Mount a depth camera beside the gripper on a robot's wrist. Zero is the tool flange's face on the tool axis, with z up toward the wrist.

The part is clamped between the flange, 63 mm across, and a gripper adapter 71 mm across. Four M6 screws on a 50 mm circle at 45° and a 6 mm dowel at 180° on that circle pass through it, as does the adapter's 31.5 mm spigot. The screws allow 6 mm of thickness at most.

The camera, 90 × 25 × 25 mm and 72 g, looks straight down. Its back lies level at z = −18.8, centred 113 mm out at 180°, with its long side across. Two M3 screws, 45 mm apart, hold it from above. A plug 12 mm wide leaves its back 35.5 mm to one side. A cable clip lies on top from 41 to 67 mm out, with an M3 screw at 62.

The picture must not shake. 4,000 a year.

One flat blank with two bends does this, so I cut it by laser from 5052-H32, which bends without cracking. The sheet is 4.76 mm thick, inside the 6 mm allowed.

A 71 mm disc fits the adapter, with clearance holes for screws and dowel and a 31.8 mm hole for the spigot. From it runs an arm 40 mm wide. Over the free 77.5 mm its stiffness is 3 × 70,000 × 360 / 77.5³ = 162 N/mm, so the camera's 0.7 N bends it by 0.004 mm.

The camera's back is 14 mm below the disc's underside. The arm drops that far on a 30° slope, with 5 mm inner bend radii. The first bend is 70 mm out, so the clip still lies flat. The second ends before the camera begins.

The pad is 57 mm wide: enough for both screws, and 1 mm short of the plug. The clip's hole is tapped after bending.

The model, in CadQuery:

```python
"""Camera bracket. Here z = 0 is the disc's underside; the tool flange's face is at z = 4.76."""

from math import radians, tan
import cadquery as cq

FACE_RECESS = 31.5
FACE_BOLT_R = 25
BRACKET, BRACKET_ARM, BRACKET_PAD, BRACKET_CORNER = 4.76, 40, 57, 4
BRACKET_KNEE, BRACKET_DROP, BRACKET_SLOPE, BRACKET_BEND = 70, 14, 30, 5
CAMERA_AT, CAMERA, CAMERA_SCREWS = 113, (25, 90, 25), 45
CLIP_SCREW_AT = 62
ADAPTER_R = 35.5


def slope(degrees):
    return tan(radians(degrees))


def bracket_profile():
    """From the side: level from the flange, down the slope, and level again over the camera."""
    knee, heel, far = -BRACKET_KNEE, -BRACKET_KNEE - BRACKET_DROP / slope(BRACKET_SLOPE), -CAMERA_AT - CAMERA[0] / 2
    inner, outer, shift = BRACKET_BEND, BRACKET_BEND + BRACKET, BRACKET * slope(BRACKET_SLOPE / 2)
    corners = [(ADAPTER_R, 0), (ADAPTER_R, BRACKET), (knee - shift, BRACKET), (heel - shift, BRACKET - BRACKET_DROP), (far, BRACKET - BRACKET_DROP),
               (far, -BRACKET_DROP), (heel, -BRACKET_DROP), (knee, 0)]
    profile = cq.Workplane("XZ").polyline(corners).close().extrude(2 * ADAPTER_R, both=True)
    for (x, z), r in zip(corners[2:4] + corners[6:], (outer, inner, outer, inner)):
        profile = profile.edges(cq.selectors.NearestToPointSelector((x, 0, z))).fillet(r)
    return profile


CAMERA_HOLES = [(-CAMERA_AT, side * CAMERA_SCREWS / 2) for side in (-1, 1)]

bracket = (
    cq.Workplane("XY", origin=(0, 0, BRACKET))
    .circle(ADAPTER_R)
    .extrude(-BRACKET - BRACKET_DROP)
    .moveTo(-CAMERA_AT / 2, 0)
    .rect(CAMERA_AT, BRACKET_ARM)
    .extrude(-BRACKET - BRACKET_DROP)
    .moveTo(-CAMERA_AT, 0)
    .rect(CAMERA[0], BRACKET_PAD)
    .extrude(-BRACKET - BRACKET_DROP)
    .edges("|Z")
    .filter(lambda e: e.Center().x < -1)
    .fillet(BRACKET_CORNER)
    .pushPoints([(0, 0)])
    .hole(FACE_RECESS + 0.3)
    .polarArray(FACE_BOLT_R, 45, 360, 4)
    .hole(6.6)
    .pushPoints([(-FACE_BOLT_R, 0)])
    .hole(6.6)
    .pushPoints(CAMERA_HOLES)
    .hole(3.4)
    .pushPoints([(-CLIP_SCREW_AT, 0)])
    .hole(3)
    .intersect(bracket_profile())
)

result = bracket
```
